This piece takes a motor's torque into a planetary gear stage, on a brush drive that works in sea spray. Depths are measured down from the end face of the motor's bell.

- Bell: 36 mm across, with two M3 threads 5.6 deep, 13 mm either side of the axis. Its 5 mm shaft stands 2 mm proud.
- Housing top: 16 mm down.
- Sealed ball bearing in the housing, bore 20, from 17.4 to 21.4 mm down. It must centre this piece, which enters it from above.
- Three planets of 18 teeth, module 1.25, 25° pressure angle, on an 18.75 mm radius, from 21.7 to 30.1 mm down.
- Ratio of the stage 5:1 with a 48-tooth ring.
- 0.16 N m peak at 3,000 rpm.

Two are needed a year.

Coupling, bearing neck and gear share one axis, so I make them one piece. A 48-tooth ring and 5:1 call for 12 teeth. The load is small: 0.16 / 0.0075 / 3 = 7 N on each planet, so PETG will do.

The teeth are 17.25 mm over their tips and pass through the 20 mm bearing. The neck above them is milled after printing, because it centres the motor.

The coupling is 36 across, flush with the bell, and ends 1 mm above the housing, where it throws spray outward. Two M3 × 8 screws come up from below. Their heads sit in 6.4 mm counterbores 11 deep, which leaves 4 mm to clamp and 4 mm of thread in the bell. A 5.2 mm recess clears the motor's shaft.

It is printed standing on the coupling, so the teeth are upright and need no support.

CAD program (build123d, mm):

```python
"""Brush sun. z points up to the motor, and the end face of the motor's bell lies at z = 56."""

import math
from build123d import *

Z = Vector(0, 0, 1)
UP = (Align.CENTER, Align.CENTER, Align.MIN)
CUT = Mode.SUBTRACT
M3_HOLE = 3.4
LEAD_IN = 0.5
BEARINGS = {6001: (12, 28, 8, 17.1), 608: (8, 22, 7, 12.5), 6900: (10, 22, 6, 13.8), 6704: (20, 27, 4, 22.4)}  # bore, outside, width, inner ring; all rubber-sealed (2RS)
MOTOR_BELL = 36
MOTOR_SHAFT = 5
MOTOR_LENGTH = 40
BELL_SCREW = 13
MODULE = 1.25
SUN = 12
PRESSURE_ANGLE = 25
BACKLASH = 0.15
FLOOR = 6
CARRIER_THICK = 5
GEAR_FACE = 8.4
END_PLAY = 0.3
CARRIER_Z, STAGE = FLOOR + 0.6, CARRIER_THICK + GEAR_FACE + 2 * END_PLAY
ROOF_Z = CARRIER_Z + 2 * STAGE
HOUSING_TOP = 40
COUPLING, COUPLING_Z, COUPLING_GRIP = MOTOR_BELL, HOUSING_TOP + 1, 4
COUPLING_SINK = 6.4  # counterbore for an M3 cap screw
BRUSH_MOTOR_DROP = 20
BRUSH_GEAR_DROP = 116
BRUSH_MOTOR_Z = BRUSH_GEAR_DROP - BRUSH_MOTOR_DROP


def toward(at, way, across=None):
    """A place at a point, with its z along way."""
    return Plane(at, x_dir=across, z_dir=way).location


def boss(d, at, way, length, mode=Mode.ADD):
    with Locations(toward(at, way)):
        Cylinder(d / 2, length, align=UP, mode=mode)


def bore(d, at, way, depth):
    boss(d, at, way, depth, CUT)


def both(size):
    return -size / 2, size / 2


def polar(radius, angle, z=0):
    return Vector(radius * math.cos(math.radians(angle)), radius * math.sin(math.radians(angle)), z)


def turned(*points, mode=Mode.ADD):
    """Revolves an outline of (radius, z) about z."""
    with BuildSketch(Plane.XZ) as half:
        Polygon(*points, align=None)
    revolve(half.sketch, Axis.Z, mode=mode)


def flank(radius, teeth, module, thinner):
    """Half the angle that an involute tooth takes at this radius."""
    pitch, pressure = module * teeth / 2, math.radians(PRESSURE_ANGLE)
    here = math.acos(min(1, pitch * math.cos(pressure) / radius))
    return math.degrees((math.pi * module / 2 - thinner) / 2 / pitch + math.tan(pressure) - pressure - math.tan(here) + here)


def gear_outline(teeth, z, first=0, inner=False):
    """Stub involute teeth, the first at that angle; for an annulus, the room inside it."""
    pitch = MODULE * teeth / 2
    root, tip = (pitch - 0.9 * MODULE, pitch + 1.2 * MODULE) if inner else (pitch - 1.2 * MODULE, pitch + 0.9 * MODULE)
    start = max(root, pitch * math.cos(math.radians(PRESSURE_ANGLE)))
    radii = (start, (start + tip) / 2, tip)
    halves = [flank(r, teeth, MODULE, -BACKLASH if inner else BACKLASH) for r in radii]
    with BuildSketch(Plane.XY.offset(z)) as outline:
        with BuildLine():
            for k in range(teeth):
                middle, following = first + k * 360 / teeth, first + (k + 1) * 360 / teeth
                rise, fall = ([polar(r, middle + way * h) for r, h in zip(radii, halves)] for way in (-1, 1))
                gap = [fall[0], polar(root, middle + halves[0]), polar(root, following - halves[0]), polar(start, following - halves[0])]
                ThreePointArc(*rise)
                Line(rise[2], fall[2])
                ThreePointArc(*fall)
                Polyline(*(gap if start > root else gap[1:3]))
        make_face()
    return outline.sketch


motor_z = BRUSH_MOTOR_Z

top, neck = motor_z - MOTOR_LENGTH, BEARINGS[6704][0]
with BuildPart() as part:
    turned((0, ROOF_Z), (neck / 2 - LEAD_IN, ROOF_Z), (neck / 2, ROOF_Z + LEAD_IN), (neck / 2, COUPLING_Z), (COUPLING / 2, COUPLING_Z), (COUPLING / 2, top), (0, top))
    extrude(gear_outline(SUN, ROOF_Z - GEAR_FACE - END_PLAY), amount=GEAR_FACE + END_PLAY, dir=Z)
    bore(MOTOR_SHAFT + 0.2, (0, 0, top), -Z, 3)
    for x in both(2 * BELL_SCREW):
        bore(M3_HOLE, (x, 0, top), -Z, COUPLING_GRIP)
        bore(COUPLING_SINK, (x, 0, COUPLING_Z), Z, top - COUPLING_Z - COUPLING_GRIP)

result = part.part
```
